Under the rear corners of a truck's plastic hood, something has to take the screw that holds the hood down.

Measured from the screw's axis, on the face under the hood:

- A steel cup washer, 15.6 mm across, stands on this face and is pulled down by an M6 screw from above.
- A steel cross bar of the frame, 8 mm thick, ends the space about 45 mm away. The part is carried by that bar alone.
- The hood rises 5° toward the bar and falls about 9° toward the truck's near side wall, left or right, and the face has to follow both.
- Somebody may lean on the corner with 500 N.
- The hood comes off for service, so the thread is used often.

The truck is used in dry halls. 240 are needed a year.

This is a short cantilever with one thread. I cut it by laser from 8 mm S235 plate and weld its square end to the bar, tilted to the hood's 5° and rolled 9° outward with it. The plate is the same for both corners; only the roll is opposite.

The plate is 24 mm wide, so the 15.6 mm washer stands fully on it. At the weld, 500 N x 45 mm on a section modulus of 256 mm³ gives 88 MPa, which mild steel bears.

The thickness also gives the M6 thread 8 mm of length, 1.3 diameters, so no weld nut is needed for a screw that is undone often. The free end reaches 12 mm past the screw, and its corners are rounded by 8 mm. The length from screw to bar is cut to the measured gap.

The part in CadQuery (millimetres):

```python
"""Hood lug. Under a screw of the hood; x runs toward the piece that it is welded to."""

import cadquery as cq

HOOD_LUG_W, HOOD_LUG_T = 24, 8

reach = 45.13

result = (
    cq.Workplane("XY", origin=(-HOOD_LUG_W / 2, 0, -HOOD_LUG_T))
    .box(reach + HOOD_LUG_W / 2, HOOD_LUG_W, HOOD_LUG_T, centered=(False, True, False))
    .edges("|Z and <X")
    .fillet(8)
    .faces(">Z")
    .workplane(origin=(0, 0, 0))
    .hole(6)
)
```
